A technician pulls a 1.5 kg power module out of its rack by this handle, against a connector that can hold on with 90 N. It sits on the front of a flat panel, where two 2.9 mm tapping screws come through from behind, 41 mm apart on a level line, and stand 7.6 mm proud. The cabinet door leaves 23 mm in front of the panel. Rack screws 20.7 mm below the handle's screw line must stay within reach of a screwdriver. The module's front gets warm to hot. We need 2,000 a year.

I mould it in PA6 with 30% glass, as a loop 48 mm wide that reaches about 17 mm from the panel, inside the 23 mm allowed. The opening is 34 mm wide and 13 mm deep, for the tips of two fingers.

The grip is about 3.3 mm thick and 10 mm high. With 90 N at mid-span and no help from the legs it sees 90 × 34.5 / 4 / 17.6 = 44 MPa, roughly half of what the damp material bears. The grip lies about 3.7 mm above the screws and the feet reach 10 mm below them, so each screw takes 90 × 13.7 / 10 / 2 = 62 N.

The legs are 7 mm wide, and 3 mm pockets from below leave walls of about 2 mm, which avoids sinks beside them. Above the inner ends of the screw holes the legs stay solid, about 5 mm thick, so a shallow sink may show on top there. Faces along the mould's pull have 1° of draft. The 2.55 mm screw holes are 9 mm deep and lie across the pull, so one slide forms them together with the feet.

The model, in FreeCAD:

```python
"""Handle."""

import FreeCAD as App
import Part
from FreeCAD import Vector
from math import radians, tan

HANDLE_W = 48
HANDLE_REACH = 17
HANDLE_LEG, HANDLE_BAR, HANDLE_R, DRAFT = 7, 3.8, 2.5, 1
HANDLE_TOP, HANDLE_FOOT = 3.5, -10  # at the panel, from the screws
HANDLE_RISE, HANDLE_UNDER = 19, 30  # slopes of top and underside
HANDLE_PITCH, PILOT_D, PILOT_DEEP = HANDLE_W - HANDLE_LEG, 2.55, 9
POCKET_W, POCKETS = 3, ((-6, 8, -2.8), (-12.8, 4, 5.6))  # middle, length and roof of the legs' pockets


def rounded_rect(length, width, radius, z):
    x, y = length / 2 - radius, width / 2 - radius
    arcs = [
        Part.makeCircle(radius, Vector(cx, cy, z), Vector(0, 0, 1), 90 * i, 90 * (i + 1))
        for i, (cx, cy) in enumerate([(x, y), (-x, y), (-x, -y), (x, -y)])
    ]
    edges = []
    for i, arc in enumerate(arcs):
        following = arcs[(i + 1) % 4]
        edges += [arc, Part.makeLine(arc.valueAt(arc.LastParameter), following.valueAt(following.FirstParameter))]
    return Part.Wire(edges)


def drafted_block(length, width, radius, height, taper):
    """A rounded block that stands on the foot's level and narrows upwards."""
    inset = height * tan(radians(taper))
    bottom = rounded_rect(length, width, radius, HANDLE_FOOT)
    top = rounded_rect(length - 2 * inset, width - 2 * inset, radius - inset, HANDLE_FOOT + height)
    return Part.makeLoft([bottom, top], True, True)


def highest_face(shape):
    return max(shape.Faces, key=lambda f: f.CenterOfMass.z)


def handle_body():
    """The handle before it is cored: a loop that rises away from the panel."""
    top, under = HANDLE_REACH * tan(radians(HANDLE_RISE)), HANDLE_REACH * tan(radians(HANDLE_UNDER))
    height = HANDLE_TOP + top - HANDLE_FOOT
    outer = drafted_block(2 * HANDLE_REACH, HANDLE_W, HANDLE_R, height, DRAFT)
    opening = drafted_block(
        2 * (HANDLE_REACH - HANDLE_BAR), HANDLE_W - 2 * HANDLE_LEG, 1, height, -DRAFT
    )
    profile = Part.makePolygon([
        Vector(0, -HANDLE_W, HANDLE_FOOT),
        Vector(0, -HANDLE_W, HANDLE_TOP),
        Vector(-HANDLE_REACH, -HANDLE_W, HANDLE_TOP + top),
        Vector(-HANDLE_REACH, -HANDLE_W, HANDLE_FOOT + under),
        Vector(0, -HANDLE_W, HANDLE_FOOT),
    ])
    side = Part.Face(profile).extrude(Vector(0, 2 * HANDLE_W, 0))
    body = outer.cut(opening).common(side)
    edges = [e for e in highest_face(body).Edges if e.CenterOfMass.x < -0.1]
    return body.makeFillet(0.6, edges)


def handle_pilots():
    end_r = PILOT_D / 2 - PILOT_DEEP * tan(radians(0.6))
    return [
        Part.makeCone(PILOT_D / 2, end_r, PILOT_DEEP, Vector(0, y, 0), Vector(-1, 0, 0))
        for y in (-HANDLE_PITCH / 2, HANDLE_PITCH / 2)
    ]


handle = handle_body()
for x, length, roof in POCKETS:
    pocket = drafted_block(length, POCKET_W, 1, roof - HANDLE_FOOT, DRAFT)
    pocket = pocket.makeFillet(0.5, highest_face(pocket).Edges)
    for y in (-HANDLE_PITCH / 2, HANDLE_PITCH / 2):
        handle = handle.cut(pocket.translated(Vector(x, y, 0)))

for pilot in handle_pilots():
    handle = handle.cut(pilot)

result = handle
Part.show(result)
```
